Joins a drone's landing leg to the underside of its frame rail. Origin: where the leg's axis meets the rail's lower face. x runs along the rail, away from the aircraft's middle.

- Rail: 28 mm wide and flat, with M5 threads on its centre line at x = −32 and x = 62, in a 7 mm wall.
- Leg: a 28 mm tube, leaning 31° from the perpendicular toward +x. Its end lies 26 mm down the axis, and a 5.2 mm cross-hole for an M5 bolt 55 mm down, square to the plane of the lean.
- Hard landing: 950 N upward at the foot, at x = 94. Braces take the sideways load.
- On the rear legs, two 5.4 mm cables pass on the side toward the aircraft's middle, about 50 mm down, and must be tied there.
- Mud, spray, hosing.
- Quantity: 12,000 a year.

A slanted tube, a flat flange and a shock load point to a forging: 6061-T6, with flange, bore and holes machined afterwards and an anodised finish.

The foot pushes up at x = 94, beyond both screws. So the flange runs out to x = 72, and the load pries with only 22 mm of lever. The far screw then sees 950 × 22 / 104, about 200 N. The flange is 7.5 mm thick under the screw heads and as wide as the rail.

The barrel is 36 mm across with a 28.2 mm bore, which leaves 3.9 mm of wall. The tube enters 54 mm, nearly twice its diameter, so the bore takes the bending and the M5 bolt only keeps the tube in. Flat-ended bosses, 38 mm apart, seat the bolt's head and nut.

A 6 mm gusset joins barrel and flange on the side of the lean. Opposite it, 52 mm down, a small lug with a 4 mm hole takes the cable tie.

The model, in FreeCAD:

```python
"""Leg socket."""

import FreeCAD as App
import Part
from FreeCAD import Vector
from math import acos, cos, degrees, radians, sin, tan

RAIL_W = 28
SKID_D = 28
LEG_RAKE = 31
LEG_SEAT, LEG_BOLT, LEG_MOUTH, LEG_FLANGE, LEG_SCREWS = 26, 55, 80, 7.5, (-32, 62)
LEG_EYE, LEG_EYE_R, LEG_EYE_TOP = 52, 20.5, 25             # an eye for a cable tie, down the socket and out from its axis
Y = Vector(0, 1, 0)
Z = Vector(0, 0, 1)
SIDES = (1, -1)


def polar(r, angle):
    return r * cos(radians(angle)), r * sin(radians(angle))


def corner_arcs(corners, z=0):
    """Start, middle and end of the arc at each corner (u, v, radius)."""
    points, arcs = [Vector(c[0], c[1], z) for c in corners], []
    for k, corner in enumerate(corners):
        here, r = points[k], corner[2] if len(corner) > 2 else 0
        if not r:
            arcs.append((here, here, here))
            continue
        back = (points[k - 1] - here).normalize()
        on = (points[(k + 1) % len(points)] - here).normalize()
        half = acos(max(-1, back.dot(on))) / 2
        middle = here + (back + on).normalize() * (r / sin(half) - r)
        arcs.append((here + back * (r / tan(half)), middle, here + on * (r / tan(half))))
    return arcs


def inset(corners, by):
    """The same clockwise outline, moved inward all round."""
    points, moved = [Vector(c[0], c[1], 0) for c in corners], []
    for k, corner in enumerate(corners):
        a = (points[k] - points[k - 1]).normalize()
        b = (points[(k + 1) % len(points)] - points[k]).normalize()
        p = points[k] - Z.cross(a + b) * (by / (1 + a.dot(b)))
        r = corner[2] if len(corner) > 2 else 0
        moved.append((p.x, p.y, r and max(r - by * (1 if a.cross(b).z < 0 else -1), 0.2)))
    return moved


def outline_edges(corners, z=0):
    arcs, edges = corner_arcs(corners, z), []
    for (start, middle, end), following in zip(arcs, [*arcs[1:], arcs[0]]):
        if (end - start).Length > 1e-6:
            edges.append(Part.Arc(start, middle, end).toShape())
        if (following[0] - end).Length > 1e-6:
            edges.append(Part.LineSegment(end, following[0]).toShape())
    return edges


def flank(low, high):
    """The face between two edges: a plane or a cone."""
    a, b = low.valueAt(low.FirstParameter), low.valueAt(low.LastParameter)
    d, c = high.valueAt(high.FirstParameter), high.valueAt(high.LastParameter)
    if isinstance(low.Curve, Part.Circle):
        angle = degrees(low.LastParameter - low.FirstParameter)
        return Part.makeLine(a, d).revolve(low.Curve.Center, low.Curve.Axis, angle)
    return Part.Face(Part.makePolygon([a, b, c, d, a]))


def tiers(levels):
    """A ruled loft through (height, outline) levels."""
    rings = [outline_edges(corners, z) for z, corners in levels]
    faces = [flank(low, high) for below, above in zip(rings, rings[1:]) for low, high in zip(below, above)]
    faces += [Part.Face(Part.Wire(ring)) for ring in (rings[0], rings[-1])]
    shell = Part.makeShell(faces)
    shell.sewShape()
    return Part.makeSolid(shell)


def parted(corners, half, angle):
    """An outline on the parting plane z = 0, drafted to both sides."""
    far = inset(corners, half * tan(radians(angle)))
    return tiers([(-half, far), (0, corners), (half, far)])


LEG = Vector(*polar(1, LEG_RAKE - 90), 0)


def on_leg(down, out):
    return LEG * down + LEG.cross(Z) * out


def leg_corners(corners):
    """Corners (down, out, radius) along the leg, as corners in x and y."""
    moved = []
    for down, out, *radius in corners:
        p = on_leg(down, out)
        moved.append((p.x, p.y, *radius))
    return moved


def leg_socket_forging():
    body = parted([(-42, 1.5, 1), (72, 1.5, 1), (72, -LEG_FLANGE - 1, 2), (52, -LEG_FLANGE - 1, 3), (30, -16, 6), (10, -36), (-8, -26), (-21, -LEG_FLANGE - 1, 4), (-42, -LEG_FLANGE - 1, 2)], RAIL_W / 2, 3)
    gusset = parted([(20, -5), (54, -5), (47, -54), (30, -50)], 3, 3)
    eye = parted(leg_corners([(LEG_EYE - 6, 13, 2), (LEG_EYE + 6, 13, 2), (LEG_EYE + 4.5, LEG_EYE_TOP, 2), (LEG_EYE - 4.5, LEG_EYE_TOP, 2)]), 4.5, 3)
    profile = leg_corners([(13, 0), (14, -18, 2), (LEG_MOUTH - 0.2, -18, 1.5), (LEG_MOUTH + 0.8, 0)])
    tube = Part.Face(Part.Wire(outline_edges(profile))).revolve(Vector(0, 0, 0), LEG, 360)
    socket = body
    for piece in (gusset, eye, tube):
        socket = socket.fuse(piece).removeSplitter()
    for s in SIDES:
        boss = Part.makeCone(13 / 2, 13 / 2 - 7 * tan(radians(5)), 7, LEG * LEG_BOLT + Z * (s * 12), Z * s)
        socket = socket.fuse(boss).removeSplitter()
    return socket


socket = leg_socket_forging()
socket = socket.cut(Part.makeBox(200, 20, 80, Vector(-100, 0, -40)))

holes = []
for u in LEG_SCREWS:
    holes.append(Part.makeCylinder(11 / 2, 3, Vector(u, -LEG_FLANGE - 3, 0), Y))                  # seats
    holes.append(Part.makeCylinder(5.5 / 2, LEG_FLANGE + 3, Vector(u, 1, 0), Y * -1))             # screws
holes.append(Part.makeCylinder(5.2 / 2, 40, LEG * LEG_BOLT - Z * 20, Z))                          # bolt
holes.append(Part.makeCylinder((SKID_D + 0.2) / 2, LEG_MOUTH - LEG_SEAT + 1, LEG * LEG_SEAT, LEG))  # tube
holes.append(Part.makeCylinder(4 / 2, 21, on_leg(LEG_EYE - 10, LEG_EYE_R), LEG))                  # eye
for hole in holes:
    socket = socket.cut(hole)

result = socket.removeSplitter()
Part.show(result)
```
